This closes the top of a screw jack's iron case and holds down the turning nut inside. The case's end face is the datum. It has a 222 mm register bore, 11 mm deep, and six M10 threads on a 244 mm circle. Below the cover, a 110 mm thrust bearing ends 5 mm inside the datum and pushes outward with 63 kN. The nut's 84.94 mm hub rises through the bearing to 18 mm above the datum and needs a guide. A 57.15 mm screw passes out through the middle. At the end of travel a stop about 70 mm across lands on the cover with up to 113 kN. A tube of 121 mm bore, or a boot, must fasten round the outlet with two opposite M8 screws, 28 mm above the datum. The worm mesh, 95 mm off centre and midway between two of the case's threads, needs an M10 grease point. The number is 80 a year.

Everything here is concentric, so it is turned from S355 bar. A 221.9 mm spigot centres the cover in the case. A shallow 110.2 mm recess holds the thrust bearing, with 0.15 mm of end play. Beyond it, an 85 mm bore guides the nut's hub.

The 18 mm flange carries 63 kN from the bearing out to the screws. As a ring, less its screw holes, it sees about 170 MPa. Each M10 screw takes 10.5 kN.

The 120.6 mm boss closes in to a 59 mm hole round the screw and leaves an 18 mm thick lip for the stop to land on. At 113 kN the lip shears at 113,000 / (π × 85 × 18) = 24 MPa. The boss has two M8 threads in its side for the tube or boot, and the grease thread goes through the flange.

The model, in build123d:

```python
"""Jack cover. z runs outward along the screw from the worm wheel's middle plane; the case's end face, the datum, is at z = 64."""

import math
from functools import cache
from build123d import *

PITCH = {5: 0.8, 6: 1, 8: 1.25, 10: 1.5, 12: 1.75, 16: 2, 20: 2.5}
CLEAR = {5: 5.5, 6: 6.6, 8: 9, 10: 11, 12: 13.5, 16: 17.5, 20: 22}
LEAD_IN = 1
WORM_M = 5
WHEEL_TEETH = 40
WHEEL_PD = WHEEL_TEETH * WORM_M
THRUST_BORE, THRUST_OD, THRUST_W = 85, 110, 19  # 51117
COLLAR_Z = 40
HUB_FRONT = 82
CASE_TOP = 64
CASE_REGISTER = 222
CASE_BOLT_R = 122
COVER_D, COVER_T, BOSS_D, BOSS_TOP, BOSS_SCREW_Z, BOSS_TURN = 266, 18, 120.6, 102, 92, -30
SCREW_D = 57.15
THRUST_PLAY = 0.15


def sin(a):
    return math.sin(math.radians(a))


def cos(a):
    return math.cos(math.radians(a))


def tan(a):
    return math.tan(math.radians(a))


def polar(r, a):
    return r * cos(a), r * sin(a)


X, Y, Z = Vector(1, 0, 0), Vector(0, 1, 0), Vector(0, 0, 1)
DOWN = (Align.CENTER, Align.CENTER, Align.MAX)
CUT = Mode.SUBTRACT


def outline(*corners):
    """A face through corners (x, y), or (x, y, radius) where they are rounded."""
    ends, edges = [], []
    for before, here, after in zip(corners[-1:] + corners[:-1], corners, corners[1:] + corners[:1]):
        p = Vector(*here[:2])
        if len(here) == 2:
            ends.append((p, p))
            continue
        a, b = (Vector(*before[:2]) - p).normalized(), (Vector(*after[:2]) - p).normalized()
        half = a.get_angle(b) / 2
        ends.append((p + a * here[2] / tan(half), p + b * here[2] / tan(half)))
        edges.append(Edge.make_three_point_arc(ends[-1][0], p + (a + b).normalized() * here[2] * (1 / sin(half) - 1), ends[-1][1]))
    edges += [Edge.make_line(a[1], b[0]) for a, b in zip(ends, ends[1:] + ends[:1]) if (a[1] - b[0]).length > 1e-6]
    return facing_up(edges)


def facing_up(edges):
    face = Face(Wire(edges))
    return face if face.normal_at().Z > 0 else -face


def profile(*corners):
    """A half section through corners (radius, z), to be revolved about z."""
    return Plane.XZ * outline(*corners)


def stepped(outside, inside=(), edge=LEAD_IN):
    """Half section of a turned piece. outside and inside: (diameter, from z, to z), rising; its free edges are chamfered."""
    def side(steps, way):
        points = []
        for k, (d, z0, z1) in enumerate(steps):
            r = d / 2
            for z, other, into in ((z0, k - 1, 1), (z1, k + 1, -1)):
                free = not 0 <= other < len(steps) or way * (d - steps[other][0]) > 3 * edge
                points += [(r - way * edge, z), (r, z + into * edge)][::into] if free and edge and d else [(r, z)]
        return points
    return profile(*side(outside, 1), *side(inside or [(0, outside[0][1], outside[-1][2])], -1)[::-1])


def tapped(d, depth=None):
    """A tapped hole at each open location, through or blind."""
    Hole(d / 2, depth) if depth is None else Cylinder(d / 2, depth, align=DOWN, mode=CUT)
    if depth:
        Cylinder(round(d - PITCH[d], 1) / 2, depth + 3 * PITCH[d], align=DOWN, mode=CUT)


def at(origin, x=X, z=Z):
    return Plane(origin, x_dir=x, z_dir=z).location


def ring(r, count, start=0, z=0):
    return [(*polar(r, start + 360 * k / count), z) for k in range(count)]


CASE_BOLTS = ring(CASE_BOLT_R, 6, 30, CASE_TOP)
BOSS_SCREWS = [Rot(0, 0, BOSS_TURN) * at((0, side * BOSS_D / 2, BOSS_SCREW_Z), X, Y * side) for side in (-1, 1)]
COVER_NIPPLE = Pos(-WHEEL_PD / 2 + 5, 0, CASE_TOP + COVER_T)


@cache
def make_jack_cover():
    low, seat, top = CASE_TOP - 9, COLLAR_Z + THRUST_W + THRUST_PLAY, CASE_TOP + COVER_T
    with BuildPart() as part:
        revolve(stepped([(CASE_REGISTER - 0.1, low, CASE_TOP), (COVER_D, CASE_TOP, top), (BOSS_D, top, BOSS_TOP)],
                        [(THRUST_OD + 0.2, low, seat), (THRUST_BORE, seat, HUB_FRONT + 2), (SCREW_D + 2, HUB_FRONT + 2, BOSS_TOP)]), Axis.Z)
        with Locations(CASE_BOLTS):
            Hole(CLEAR[10] / 2)
        with Locations(BOSS_SCREWS):
            tapped(8, 18)
        with Locations(COVER_NIPPLE):
            tapped(10)
    return part.part


result = make_jack_cover()
```
